The case of a 7.5 kW submersible pump motor, which also leads the slurry past the motor to an outlet on top. It hangs from a small float, so weight counts.

Datum: its foot, on the shaft's axis.
- Stator: 290.1 mm across, from 122 to 212 mm up, with windings 50 mm beyond both ends. Air gap 0.5 mm; stall torque 120 N m.
- Bearing housing from below: 199.9 mm across up to 45 mm, 193.8 mm up to 59 mm.
- Bearing bracket: 295.9 mm across, in the top 14 mm. The top joint is at 302 mm.
- Slurry enters at the foot between 165 and 216 mm radius, 160° to 201°. It leaves at the top between 164 and 217 mm, 159° to 264°. 80 m³/h at 2 bar, stones of 28 mm.
- An oil pipe enters at 90°, 33 mm up.
- The foot stands on the volute, which four M10 screws hold at 143 mm radius, at 72° and every 90° from there.
- A stay is screwed to the duct's outside at 180°, 105 mm up, with one M8 screw.
- Up to 4.5 kN hangs from it. Lathe swing 500 mm.
- 60 a year.

Two rooms, one dry and one full of slurry, share a wall. That wall carries the motor's heat into the flow, so I cast both in one piece, in A356 for light weight and good conduction. Separate cores form motor room, duct and the blind vents in the duct's side.

- **Shared wall:** 19 mm between stator and duct, which leaves metal to wear.
- **Duct:** it widens above the port. At about 18,000 mm² the slurry still rises at 1.2 m/s, so stones don't settle in the stream. Some can lie on the flat floor beside the port, from 201° to 264°, where the slurry only eddies.
- **Seats:** bracket, stator and bearing housing together set the 0.5 mm air gap. Their three bores are bored in one holding. The stator is shrunk in, which resists the torque and passes heat.
- **Joints:** the top gasket lies in a 2.5 mm pocket, so metal meets metal round it.
- **Oil pipe:** a solid rib crosses the motor room, and the pipe's hole runs inside it.

Flange and duct stay within 247 mm radius, inside the lathe's swing.

The part in CadQuery (millimetres):

```python
"""Motor case."""

import math
import cadquery as cq

UP, DOWN = (0, 0, 1), (0, 0, -1)
PITCH = {4: 0.7, 5: 0.8, 6: 1, 8: 1.25, 10: 1.5, 12: 1.75, 24: 3, 25: 1.5}
DRAFT = math.tan(math.radians(1))
GASKET_GAP = 2.5
PIN_D, PIN_L = 6, 16  # ISO 8752 spring pins clock the pump's housings


def polar(r, angle, z=0):
    return (r * math.cos(math.radians(angle)), r * math.sin(math.radians(angle)), z)


def circle_of(r, angles, z=0):
    return [polar(r, a, z) for a in angles]


def turned(points, angle=360):
    """A round piece from its (radius, z) section; a third number rounds that corner."""
    section = cq.Sketch().polygon([p[:2] for p in [*points, points[0]]])
    for u, v, radius in (p for p in points if len(p) == 3):
        section = section.reset().vertices(cq.selectors.NearestToPointSelector((u, v, 0))).fillet(radius)
    return cq.Workplane("XZ").placeSketch(section.reset()).revolve(angle, (0, 0, 0), (0, 1, 0))


def sector(r0, r1, a0, a1, corner, z=0, shrink=0):
    """A piece of a ring with round corners, at height z, drawn in all round by shrink."""
    r0, r1, turn = r0 + shrink, r1 - shrink, math.degrees(shrink / r0)
    a0, a1 = a0 + turn, a1 - turn
    inner, outer = circle_of(r0, (a1, (a0 + a1) / 2, a0)), circle_of(r1, (a0, (a0 + a1) / 2, a1))
    wire = (
        cq.Workplane("XY", origin=(0, 0, z))
        .moveTo(*outer[0][:2])
        .threePointArc(outer[1], outer[2])
        .lineTo(*inner[0][:2])
        .threePointArc(inner[1], inner[2])
        .close()
        .val()
    )
    face = cq.Face.makeFromWires(wire)
    return face.fillet2D(corner, face.Vertices())


def raised(face, height):
    return cq.Solid.extrudeLinear(face, cq.Vector(0, 0, height))


def drilled(places, along, d, depth, tap=None, tap_depth=0):
    """Cutters for holes with a drill point, each running from its place along this way."""
    r = d / 2
    mouth = [(tap / 2, -1), (tap / 2, tap_depth), (r, tap_depth)] if tap else [(r, -1)]
    cutter = turned([(0, -1), *mouth, (r, depth - r * math.tan(math.radians(31))), (0, depth)]).val()
    return [cutter.moved(cq.Location(cq.Plane(origin=p, normal=along))) for p in places]


def tapped(places, along, size, length):
    """Tapped holes, with the tap drill three pitches deeper."""
    core = round(size - PITCH[size] + 0.01, 1)
    return drilled(places, along, core, round(length + 3 * PITCH[size] + 0.3 * core, 1), tap=size, tap_depth=length)


def pin_hole(at, along, tight):
    """The hole that a spring pin is driven half into, or the wider one that it finds."""
    return drilled([at], along, PIN_D, PIN_L / 2 + 1.8) if tight else drilled([at], along, PIN_D + 0.3, PIN_L / 2 + 3)


HOOD_Z = 44
NECK_H = 319
SUCTION_Z, SUCTION_T = HOOD_Z + NECK_H, 17
VOLUTE_Z, VOLUTE_H = SUCTION_Z + SUCTION_T, 123
CASE_Z, CASE_H = VOLUTE_Z + VOLUTE_H, 302
CASE_R, CASE_FLANGE_R, CASE_FLANGE_T, LAND_R = 157, 184, 12, 155  # the foot stands on the volute inside the land; the port gasket lies outside it
CASE_STEPS, CASE_STEP = (183, 200, 218), 1.5
DUCT = (140, 233, 153, 276, 12)  # radii, angles and corner at the top
PASSAGE = (164, 217, 159, 264, 14)
PORT = (165, 216, 160, 201, 15)
DUCT_FLANGE = (140, 247, 150, 279, 14)
DUCT_FOOT_TO, DUCT_CHIN = 209, 20
WINDOWS_Z, WINDOW_H, WINDOW_R, WINDOW_DEPTH = (115, 162, 209), 35, (176, 216), 18
STATOR_R = 145
STATOR_AT = 122
STACK = 90
SPIGOT_R, CASE_FOOT_T, BRACKET_R, BRACKET_HALF = 100, 30, 148, 14
BRACKET_SEAT = CASE_H - BRACKET_HALF
CASE_SEAL_R, CASE_HUB_R, CASE_STEP_Z, CASE_HUB_H = 97, 109, 46, 59  # the O-ring's bore is narrower than the pilot's, so that it passes the level pipe's hole uncut
PIPE_HOLE_D = 15
PIPE_ANGLE = 90
LEVEL_Z = CASE_Z + 33
GASKET_RIM = 8  # the duct's gasket lies in a pocket, and round it the cover bears on bare metal
CASE_BORE_TOP = [(BRACKET_R + 0.7, CASE_H), (BRACKET_R, CASE_H - 1.5), (BRACKET_R, BRACKET_SEAT), (STATOR_R + 0.5, BRACKET_SEAT),
                 (STATOR_R + 0.5, STATOR_AT + STACK + 6), (STATOR_R, STATOR_AT + STACK + 3), (STATOR_R, STATOR_AT), (STATOR_R - 6, STATOR_AT)]
CASE_ROOM = [(STATOR_R - 6, STATOR_AT - 10, 3), (STATOR_R + 2, STATOR_AT - 24, 8), (STATOR_R + 1, CASE_FOOT_T, 10), (CASE_HUB_R + 2, CASE_FOOT_T, 6), (CASE_HUB_R, CASE_HUB_H, 2)]
CASE_BORE_FOOT = [(SPIGOT_R + 1, 0), (SPIGOT_R, 2), (SPIGOT_R, CASE_STEP_Z), (CASE_SEAL_R + 1, CASE_STEP_Z), (CASE_SEAL_R, CASE_STEP_Z + 2), (CASE_SEAL_R, CASE_HUB_H)]
OIL_SCREW_R, OIL_SCREWS = 115, range(0, 360, 60)
HOUSING_SCREWS = circle_of(OIL_SCREW_R, (30, 150, 270))
VOLUTE_SCREW_R, VOLUTE_SCREWS = 143, range(72, 432, 90)
CASE_PIN, VOLUTE_PIN = polar(OIL_SCREW_R, 210), polar(VOLUTE_SCREW_R, 207)
TOP_SCREWS = circle_of(174, range(292, 505, 53), CASE_H) + circle_of(238, (166, 205, 244), CASE_H)
STAY_SCREW_Z, STAY_BOSS = 105, (11, 16)  # radius and height of the boss in the duct that keeps this hole blind


def duct_radius(z):
    return DUCT[1] - (CASE_H - z) * DRAFT


CASE_HOLES = (tapped(circle_of(OIL_SCREW_R, OIL_SCREWS), UP, 8, 16) + tapped(circle_of(VOLUTE_SCREW_R, VOLUTE_SCREWS), UP, 10, 18)
              + tapped(TOP_SCREWS, DOWN, 8, CASE_FLANGE_T + 2.5)
              + tapped([(-duct_radius(STAY_SCREW_Z), 0, STAY_SCREW_Z)], (1, 0, 0), 8, 16) + tapped(HOUSING_SCREWS, UP, 8, 14)
              + pin_hole(CASE_PIN, UP, False) + pin_hole(VOLUTE_PIN, UP, True)
              + drilled([polar(CASE_R + 1, PIPE_ANGLE, LEVEL_Z - CASE_Z)], polar(-1, PIPE_ANGLE), PIPE_HOLE_D, 66))


def duct_seal(rim, z=0):
    """The passage's outline, wider all round by rim."""
    return sector(*PASSAGE[:4], PASSAGE[4] + rim, z, -rim)


def flange_outline(z, shrink=0):
    disc = cq.Face.makeFromWires(cq.Wire.makeCircle(CASE_FLANGE_R - shrink, cq.Vector(0, 0, z), cq.Vector(0, 0, 1)))
    return disc.fuse(sector(*DUCT_FLANGE, z, shrink)).clean().Faces()[0].outerWire()


def flange(z, t):
    return cq.Solid.makeLoft([flange_outline(z), flange_outline(z + t, 1.3 * DRAFT * t)])


def window_cutters(stand_out=5):
    """Blind vents in the duct's side wall."""
    low, high = WINDOW_R
    return (
        cq.Workplane("XZ", origin=(0, stand_out, 0))
        .pushPoints([((low + high) / 2, z + WINDOW_H / 2) for z in WINDOWS_Z])
        .rect(high - low, WINDOW_H)
        .extrude(WINDOW_DEPTH + stand_out + 3)
        .edges("|Y")
        .fillet(4)
        .rotate((0, 0, 0), (0, 0, 1), DUCT[3])
    )


def case_outside():
    under = CASE_H - CASE_FLANGE_T
    wall = [(CASE_R, 0)]
    for k, z in enumerate(CASE_STEPS):
        wall += [(CASE_R + z * DRAFT + k * CASE_STEP, z - CASE_STEP), (CASE_R + z * DRAFT + (k + 1) * CASE_STEP, z)]
    wall += [(CASE_R + under * DRAFT + len(CASE_STEPS) * CASE_STEP, under, 4), (CASE_FLANGE_R - 2, under), (CASE_FLANGE_R - 2, CASE_H)]
    duct = cq.Solid.makeLoft([sector(*DUCT, 0, CASE_H * DRAFT).outerWire(), sector(*DUCT, CASE_H).outerWire()])
    chin = turned([(CASE_FLANGE_R - 4, -1), (260, -1), (260, DUCT_CHIN + 10), (CASE_FLANGE_R - 4, GASKET_GAP + 1)], 80)
    return (
        cq.Workplane(obj=duct)
        .cut(chin.rotate((0, 0, 0), (0, 0, 1), DUCT_FOOT_TO))
        .union(turned([(0, 0), *wall, (0, CASE_H)]))
        .union(flange(under, CASE_FLANGE_T))
    )


def case_passage(past=1):
    r, h = STAY_BOSS
    stay_boss = cq.Solid.makeCone(r + (h + 2) * 3 * DRAFT, r, h + 2, cq.Vector(-PASSAGE[1] - 2, 0, STAY_SCREW_Z), cq.Vector(1, 0, 0))
    return (
        cq.Workplane(obj=raised(sector(*PASSAGE, DUCT_CHIN + 10), CASE_H - DUCT_CHIN - 10 + past))
        .union(raised(sector(*PORT, -past), DUCT_CHIN + 11 + past))
        .cut(stay_boss)
    )


def case_room(above, below):
    """The motor's room between two (radius, z) outlines, less the rib that the level pipe runs in."""
    z = LEVEL_Z - CASE_Z
    rib = (
        cq.Workplane("YZ", origin=(CASE_HUB_R - 5, 0, 0))
        .polyline([(-17, CASE_FOOT_T - 5), (17, CASE_FOOT_T - 5), (15, z + 16), (-15, z + 16)])
        .close()
        .extrude(50)
        .edges("|X and >Z")
        .fillet(12)
        .rotate((0, 0, 0), (0, 0, 1), PIPE_ANGLE)
    )
    return turned([(0, above[0][1]), *above, *CASE_ROOM, *below, (0, below[-1][1])]).cut(rib)


result = (
    case_outside()
    .cut(case_passage())
    .cut(window_cutters())
    .cut(case_room(CASE_BORE_TOP, CASE_BORE_FOOT[::-1]))
    .cut(cq.Workplane("XY", origin=(0, 0, -1)).circle(260).circle(LAND_R).extrude(GASKET_GAP + 1))
    .cut(raised(duct_seal(GASKET_RIM, CASE_H), -GASKET_GAP))
    .cut(cq.Compound.makeCompound(CASE_HOLES))
)
```
